The fixed section of a lifter's telescopic boom guides a sliding tube 120 mm high and 110 mm wide, with 9 mm needed all round for pads and shims. Measured along the boom from its foot pin, the drawn-in tube and its rope sheave reach 483 mm behind, and a collar on that tube comes back to 1,826 mm ahead, with 17 mm of rope fittings between it and the mouth. The guide pads are centred 40 mm inside the mouth and take two M8 screws each, 36 mm apart: side pads at mid-height, upper and lower pads 36 mm to either side of the middle. Two ropes dip through the lower wall at the mouth. Bending reaches 7 kN m, with 36 kN along the tube; 60 a year, outdoors.

Adding 9 mm of gap and a 6 mm wall on every side of the sliding tube gives 150 × 140 mm outside. A closed section also resists twist when the load hangs to one side. In S355 its section modulus is about 144 cm³, so 7 kN m bends it with 49 MPa, and 36 kN along it adds 11 MPa.

No stock hollow section has this size, so I fold two channels from 6 mm S355MC plate, 110 and 40 mm deep, and butt-weld them along the sides. The seams lie 35 mm above mid-height, clear of the side pads, and are ground flush outside. The tube is 2,350 mm long, from 550 mm behind the foot pin to 1,800 mm ahead. That leaves 67 mm behind the sheave, and 9 mm between the collar and the rope fittings.

Twelve tapped M8 holes near the mouth take the pad screws: four each in the top and the bottom, two in each side. They are drilled straight through opposite walls, which keeps each pair in line. A 30 mm cutter, centred 8 mm inside the mouth, opens a notch 23 mm deep in the lower wall for the ropes.

CAD program (build123d, mm):

```python
"""Outer boom."""

from collections import namedtuple
from build123d import *

BOOM_WALL = 6
Tube = namedtuple("Tube", "h w tail mouth")
OUTER = Tube(150, 140, -550, 1800)
MIDDLE = Tube(120, 110, 280, 2530)
PAD_HOLES = 18
PEG_D = 8
DOWEL_HOLE = 7.98
PAD_INSET = 40
PAD_EDGE = 19
ROPE_NOTCH = 30
ROPE_NOTCH_IN = 8
CUT = Mode.SUBTRACT


def about(half, middle=0):
    return (middle - half, middle + half)


def four(a, b, at=(0, 0)):
    return [(at[0] + i * a, at[1] + j * b) for i in (1, -1) for j in (1, -1)]


def drum(d, axis, span, *places, mode=Mode.ADD):
    """Cylinders along an axis; a place is (y, z) for X, (z, x) for Y and (x, y) for Z."""
    plane = {"X": Plane.YZ, "Y": Plane.ZX, "Z": Plane.XY}[axis].offset(sum(span) / 2)
    with Locations(*[plane.location * Pos(*p) for p in places or [(0, 0)]]):
        Cylinder(d / 2, abs(span[1] - span[0]), mode=mode)


def hollow_section(a, b, wall, at=(0, 0)):
    """Rectangular hollow section with the corner radii of EN 10219."""
    with Locations(at):
        RectangleRounded(a, b, 2 * wall)
        RectangleRounded(a - 2 * wall, b - 2 * wall, wall, mode=CUT)


OUTER_NOTCH = (OUTER.mouth - ROPE_NOTCH_IN, -OUTER.h / 2)
tube = OUTER
dowels = False
guides = MIDDLE
notch = OUTER_NOTCH

with BuildPart() as part:
    with BuildSketch(Plane.YZ.offset(tube.tail)):
        hollow_section(tube.h, tube.w, BOOM_WALL)
    extrude(amount=tube.mouth - tube.tail)
    for d, at, slider in [(DOWEL_HOLE, tube.tail + PAD_INSET, tube)] * dowels + [(PEG_D, tube.mouth - PAD_INSET, guides)] * bool(guides):
        drum(d, "Y", about(tube.h / 2), *four(slider.w / 2 - PAD_EDGE, PAD_HOLES, (0, at)), mode=CUT)
        drum(d, "Z", about(tube.w / 2), *[(x, 0) for x in about(PAD_HOLES, at)], mode=CUT)
    if notch:
        drum(ROPE_NOTCH, "Y", about(BOOM_WALL + 1, notch[1]), (0, notch[0]), mode=CUT)

result = part.part
```
